Inside a narrow relay socket, a conductor takes 6 A at 250 V AC from a wire clamp to relay and jumper contacts. Its layer is 5.1 mm deep, between plastic walls. Points are x/z in mm from the relay contact's foot; y is from mid-layer.

- Relay contact: 0/0, opening upward. Jumper contact: −9.5/−40.4, opening towards −x, 15° upward. Each has a 1.2 mm wide ear reaching y +2.45.
- Clamp: an M3 screw tip presses down with 1,100 N at −16.3/−28.2, leaning 10° towards −x. A yoke, 3.2 mm wide inside, pulls the wire up from below.
- The common conductor fills y 1.65 to 2.45 along −3.7/−10.2, 2/−10.2, 5/−7.2, 5/−1.5. Its jumper contact fills the layer's depth from x −1.2 outward, near z −20.
- Keep 3 mm of air where they cross; plastic ribs can part them elsewhere.
- Heat escapes slowly; the cabinet reaches 55 °C.
- Yearly need: 600,000.

This conductor must cross the common one within a 5.1 mm layer. I make it a flat frame against the −y wall, with three tabs bent across to the contacts and the clamp. Both frames are 0.8 mm thick, so 4.9 − 2 × 0.8 = 3.3 mm of air remains at the crossing.

A riser straight below the relay contact would leave no air to the common's jumper contact. The frame therefore steps in to x = 5 mm, passes it with 5 mm to spare, and steps back above.

The strip is 2.4 × 0.8 mm copper: 6 A / 1.92 mm² = 3.1 A/mm². Brass would make about four times the heat in a case that sheds it slowly.

The clamp's tongue is 2.8 mm wide, which leaves 0.2 mm each side in the yoke. Two grooves underneath, 0.2 mm deep, bite the wire. The other two tabs reach y = 2.45 mm, so each contact's ear lies on copper for welding.

At 600,000 a year it is stamped in a progressive die, with all tabs bent one way, and tinned after welding.

The part in CadQuery (millimetres):

```python
"""NO (normally open) bar. The relay contact's foot, the brief's datum, lies at x -10, z 62.7 here; y is the same."""

import math

import cadquery as cq

WIDTH = 14
WALL = 0.7
ROW = 3.75  # relay pins and terminals stand in two rows 7.5 apart
FACE = WIDTH / 2
INSIDE = FACE - WALL
LAYER = 2 * (INSIDE - ROW)
RIB = 0.9
PLAY = 0.1
CENTRE, TIER_X, TIER_Z, STEP_X, STEP_Z, TILT = 4, 24.8, 64.7, 7.2, 20.6, 10
JUMPER_AT, JUMPER_SLOPE, JUMPER_SEAT = (-1.2, 0, -19.8), 15, 7.6
BAY_X = -11.7
BAY_Z = 70.6
BAY_WALL = 0.9
BAY_UNDER = BAY_Z - BAY_WALL
PITCH = 5
X_NO = BAY_X + 1.7
X_COM = X_NO + PITCH
TONGUE_TOP = -9.7
TONGUE_W = 2.8
YOKE_L = 5
GROOVE_L, GROOVE_W, GROOVE_DEPTH, GROOVE_PITCH = 1.6, 0.5, 0.2, 1.8
BAR_T, BAR_W, BAR_R, BAR_CORNER = 0.8, 2.4, 0.7, 0.4
BEND, TAB_H = BAR_R + BAR_T, LAYER - 2 * PLAY
POCKET = YOKE_L / 2 + 0.15
LEG = POCKET + RIB + PLAY + BAR_W / 2
SPRING_H = 6.7
SEAT_Z = BAY_UNDER - 0.3 - SPRING_H


def station(k):
    return cq.Location((CENTRE - TIER_X - k * STEP_X, 0, TIER_Z - k * STEP_Z), (0, 0, 1), 180)


def tier(k):
    return station(k) * cq.Location((0, 0, 0), (0, 1, 0), TILT)


def jumper(k):
    return station(k) * cq.Location(JUMPER_AT, (0, 1, 0), -JUMPER_SLOPE)


def jumper_seat(k):
    return jumper(k) * cq.Location((-JUMPER_SEAT, 0, 0), (0, 1, 0), 90)


def on(place, points):
    """A profile given about a place, as it lies in the side view."""
    spots = [(place * cq.Location((u, 0, w))).toTuple()[0] for u, w in points]
    return [(x, z) for x, _, z in spots]


def shifted(path, by):
    """The path moved to its left."""
    corners = [cq.Vector(x, z) for x, z in path]
    ways = [(b - a).normalized() for a, b in zip(corners, corners[1:])]
    ways = [ways[0], *ways, ways[-1]]
    out = []
    for corner, a, b in zip(corners, ways, ways[1:]):
        q = corner + cq.Vector(-(a + b).y, (a + b).x) * (by / (1 + a.dot(b)))
        out.append((q.x, q.y))
    return out


def band(path, width):
    """The outline of a strip along a path."""
    return shifted(path, -width / 2) + shifted(path, width / 2)[::-1]


EDGE = BAR_W / 2
SEAT_TAB = (
    cq.Sketch()
    .polygon([(-EDGE, BEND), (EDGE, BEND), (EDGE, TAB_H), (-EDGE, TAB_H), (-EDGE, BEND)])
    .vertices(">Y")
    .fillet(BAR_CORNER)
)
TONGUE_TAB = (
    cq.Sketch()
    .polygon([
        (-EDGE, BEND), (EDGE, BEND), (EDGE, 1.6), (2.1, 1.6), (2.1, (TAB_H - TONGUE_W) / 2),
        (LEG + YOKE_L / 2, (TAB_H - TONGUE_W) / 2), (LEG + YOKE_L / 2, (TAB_H + TONGUE_W) / 2),
        (2, (TAB_H + TONGUE_W) / 2), (2, TAB_H), (-EDGE, TAB_H), (-EDGE, BEND),
    ])
    .vertices("<Y or >X or >Y")
    .fillet(BAR_CORNER)
)
JOG = 1.4


def clamp_leg(k):
    return on(tier(k), [(-LEG, TONGUE_TOP - BEND), (-LEG, -13.2)])


def jumper_leg(k):
    """Back from the seat, then up to the bar with a jog towards -x."""
    reach = (X_NO + JOG - jumper(0).toTuple()[0][0]) / math.cos(math.radians(JUMPER_SLOPE))
    seat, (x, z) = on(jumper(k), [(-JUMPER_SEAT - BEND, 0), (-reach, 0)])
    return [seat, (x, z), (x, z + 4.5), (x - JOG, z + 4.5 + JOG), (x - JOG, clamp_leg(k)[1][1])]


TIER = 1
RUN = clamp_leg(TIER)[1][1]
TOP, CROSSING = SEAT_Z - BEND, 51.5

main = clamp_leg(TIER) + [
    (X_NO, RUN), (X_COM, RUN + PITCH), (X_COM, CROSSING), (X_NO, CROSSING + PITCH), (X_NO, TOP)
]
branch = jumper_leg(TIER)
tongue = tier(TIER) * cq.Location((-LEG, 0, TONGUE_TOP))
tabs = [
    (tongue, TONGUE_TAB),
    (cq.Location((X_NO, 0, SEAT_Z)), SEAT_TAB),
    (jumper_seat(TIER), SEAT_TAB),
]

up = cq.Vector(0, 1, 0)
back = up * (-TAB_H / 2)

level = cq.Workplane("XZ", origin=(0, -TAB_H / 2, 0))
bar = (
    level.polyline(band(main, BAR_W)).close().extrude(-BAR_T)
    .union(level.polyline(band(branch, BAR_W)).close().extrude(-BAR_T))
)
roots = [main[0], main[-1], branch[0]]
bar = (
    bar.edges("|Y")
    .filter(lambda e: min(math.hypot(e.Center().x - x, e.Center().z - z) for x, z in roots) > EDGE + PLAY)
    .fillet(BAR_CORNER)
)

HALF = math.cos(math.radians(45))
for seat, tab in tabs:
    at = cq.Plane(seat)
    across = at.zDir.cross(up)
    bend = (
        cq.Workplane(cq.Plane(at.origin + back + (up - at.zDir) * BEND, across.cross(up) * -1, across))
        .moveTo(0, -BEND)
        .threePointArc((BEND * HALF, -BEND * HALF), (BEND, 0))
        .lineTo(BAR_R, 0)
        .threePointArc((BAR_R * HALF, -BAR_R * HALF), (0, -BAR_R))
        .close()
        .extrude(EDGE, both=True)
    ) if False else (
        cq.Workplane(cq.Plane(at.origin + back + (up - at.zDir) * BEND, at.zDir, across))
        .moveTo(0, -BEND)
        .threePointArc((BEND * HALF, -BEND * HALF), (BEND, 0))
        .lineTo(BAR_R, 0)
        .threePointArc((BAR_R * HALF, -BAR_R * HALF), (0, -BAR_R))
        .close()
        .extrude(EDGE, both=True)
    )
    blade = cq.Workplane(cq.Plane(at.origin + back, across, at.zDir * -1)).placeSketch(tab).extrude(BAR_T)
    bar = bar.union(bend).union(blade)

# serrations that bite the wire
grooves = (
    cq.Workplane(cq.Plane(tongue * cq.Location((LEG, 0, -BAR_T))))
    .rarray(GROOVE_PITCH, 1, 2, 1)
    .box(GROOVE_W, GROOVE_L, 2 * GROOVE_DEPTH)
)

result = bar.cut(grooves)
```
